Two steel links, each 3 mm thick, run either side of a hard bush and must stay joined for the life of a toggle press. Design the pin that joins them.

The bush is 6.5 mm long with a 6 mm bore; another piece turns on its outside. The links have 6.1 mm holes and lie against the bush's ends. The outer faces are thus 12.5 mm apart.

The joint carries 3,000 N across the pin, shared by both links, and swings through part of a turn at every stroke. Nearby parts leave a radius of 7.5 mm round the axis outside the links. On one side the links themselves start to bend outward 4.5 mm from the axis, with an inside radius of 4.5 mm. The joint never needs opening. Each press has two, so 8,000 a year.

A joint that is never opened can be riveted, which is cheap and cannot work loose like a nut.

The shank is 5.9 mm, an easy fit through links and bush. It is cut in two planes: 3,000/(2 × 27.3) = 55 MPa. The material is cold-heading steel 23MnB4, which forms the first head in the header and the second at assembly without cracking.

Both heads are 10 mm across and 1.6 mm high. They cover the 6.1 mm holes by about 2 mm all round and stay inside the 7.5 mm radius. At their edge the links' bend has risen only 0.03 mm, so they still seat. The heads' outer edges are rounded 0.8 mm.

The grip is 12.5 mm. The second head is set against the stack of links and bush, so the bush takes the squeeze and the piece on it still turns freely. The rivet is zinc plated.

CAD program (CadQuery, mm):

```python
"""Link rivet."""

import cadquery as cq

LINK_T = 3
LINK_GAP = 6.5
PIN_D, PIN_PLAY, RIVET_D, RIVET_H = 6, 0.1, 10, 1.6
LINK_GRIP = LINK_GAP + 2 * LINK_T
grip = LINK_GRIP

head = (
    cq.Workplane("XY", origin=(0, 0, grip / 2))
    .circle(RIVET_D / 2)
    .extrude(RIVET_H)
    .faces(">Z")
    .edges()
    .fillet(0.8)
)

pin = (
    cq.Workplane("XY")
    .circle((PIN_D - PIN_PLAY) / 2)
    .extrude(grip / 2, both=True)
    .union(head)
    .union(head.mirror("XY"))
)

result = pin
```
